- Passes the lift from a screw's nut to the carriage of a lifting mast.
- Datum: the screw's axis, at the face that the nut's flange pushes up on.
- Nut: body 50 mm across, reaching 48 mm up; flange 78 mm across, below. It hangs on four M6 shoulder screws on a 64 mm circle at 45°, and must be free to float 1 mm every way sideways.
- Carriage plate: 78 mm ahead of the axis, 12 mm thick, with six M6 × 25 screws at x 0 and ±30, at heights 13 and 67 mm.
- A limit switch's roller is pressed by the block's top, 80 mm up, at x 26 and 60 to 72 mm ahead of the axis.
- Room: 75 mm behind the axis, where cables pass, and 90 mm to each side.
- Load: 2.9 kN upward, 4.5 kN at peak.
- Outdoors. 30 a year.

The lift acts 78 mm away from the plate, so the block is a bracket. At 4.5 kN it pulls with 350 N m. Turning about its top edge, the lower three screws take about 1.7 kN each, well below what an M6 clamps with. The threads are 16 mm deep and the screws use 13 mm of them, over two diameters in aluminium.

A solid block is simplest: 90 × 120 × 80 mm, sawn from 6061 flat bar. The width and the 42 mm behind the axis let the whole 78 mm flange bear on it. Its height puts the top face where the switch needs it, so no separate cam is required.

The bore is 52 mm for a 50 mm nut body, which gives the 1 mm float. It leaves 19 mm of wall at the sides and 16 mm behind. The bore and ten threads need machining, and so do the front face and the face under the flange: they must be square to each other, or the flange bears on one edge. The blank is sawn 2 mm over size at both. A welded steel bracket would be lighter, but would need the same machining after welding.

CAD program (CadQuery, mm):

```python
"""Nut block. Origin on the screw's axis, at the face that the nut's flange bears on."""

import cadquery as cq

PITCH = {3: 0.5, 4: 0.7, 5: 0.8, 6: 1, 8: 1.25, 10: 1.5, 12: 1.75, 16: 2}
LEAD_IN = 0.5
GUIDE_Y = -80
PLATE_Y = -158
NUT_BLOCK, NUT_BLOCK_SCREWS = (90, 120, 80), [(x, z) for x in (-30, 0, 30) for z in (-27, 27)]
NUT_D = 50
NUT_PCD = 64
NUT_FLOAT = 1


def tap(places, d, depth):
    """Blind threads, their core drilled three pitches deeper."""
    core, end = round(d - PITCH[d] + 0.01, 1), depth + 3 * PITCH[d]
    profile = [(0, 0), (d / 2, 0), (d / 2, -depth), (core / 2, -depth), (core / 2, -end), (0, -end - 0.3 * core)]
    thread = cq.Workplane("XZ").polyline(profile).close().revolve(360, (0, 0), (0, 1))
    return places.eachpoint(thread.val(), useLocalCoordinates=True)


(w, deep, h), front = NUT_BLOCK, PLATE_Y - GUIDE_Y
block = (
    cq.Workplane("XY")
    .moveTo(0, front + deep / 2)
    .rect(w, deep)
    .moveTo(0, 0)
    .circle(NUT_D / 2 + NUT_FLOAT)
    .extrude(h)
    .edges("%CIRCLE")
    .chamfer(LEAD_IN)
)

underside = cq.Workplane(cq.Plane(origin=(0, 0, 0), xDir=(1, 0, 0), normal=(0, 0, -1)))
block = block.cut(tap(underside.polarArray(NUT_PCD / 2, 45, 360, 4), 6, 16))
block = block.cut(tap(cq.Workplane("XZ", origin=(0, front, h / 2)).pushPoints(NUT_BLOCK_SCREWS), 6, 16))

result = block
```
